- Carries a pair of wheels, one at each end, in a robot's track. The same piece has to serve in two places.
- Datum: the axle's middle; everything is the same on both sides.
- In a swing arm it passes through two cheeks with 27.2 mm holes, which end 28 mm out.
- In the idler's yoke it sits tight in a 27 mm bore that ends 29 mm out.
- Wheel bearing: 20 mm bore, 20.6 wide, its inner side 42 mm out, held by a KM4 lock nut (M20 × 1, 6 thick).
- The wheel's cap closes 73 mm out.
- Worst load: belt pull on the idler, 5.3 kN on each bearing.
- Wet and gritty outside the bearings; 1,600 a year.

One diameter can suit both places. At 27.04 mm the middle is 0.04 tight in the yoke's bore, yet still slips through the arms' 27.2 holes for welding. That makes a single piece to turn, in S355 because most of them are welded.

The middle runs to 42 mm each side, where the step down to 20 mm is the bearing's stop. The 20 mm end carries first the bearing, to 62.6, then the nut's thread. It ends at 71.5, so the nut has its full 6 mm and the cap keeps 1.5 of air. Overall length is 143.

Two sections matter. At the step the lever to the bearing's middle is 10.3 mm: 5.3 kN × 10.3 = 55 Nm, or 70 MPa in 20 mm. At the yoke's face it is 23.3 mm: 123 Nm, or 64 MPa in 27 mm. Both are far below the yield, 345 at this thickness.

CAD program (FreeCAD, mm):

```python
"""Wheel axle. Welded into an arm, or pressed 0.04 tight into the idler's yoke and held by a set screw."""

import FreeCAD as App
import Part
from FreeCAD import Vector

WHEEL_BEARING = (20, 47, 20.6)  # 3204-2RS
AXLE_D = 27
AXLE_SHOULDER = 42
AXLE_END = 71.5


def axle_section(diameter, end):
    """Cylinder about Z, from -end to end, with a lead-in at both ends."""
    edge = 0.5
    cylinder = Part.makeCylinder(diameter / 2, 2 * end, Vector(0, 0, -end))
    rims = [e for e in cylinder.Edges if isinstance(e.Curve, Part.Circle)]
    return cylinder.makeChamfer(edge, rims)


axle = axle_section(WHEEL_BEARING[0], AXLE_END)
axle = axle.fuse(axle_section(AXLE_D + 0.04, AXLE_SHOULDER)).removeSplitter()

result = axle
Part.show(result)
```
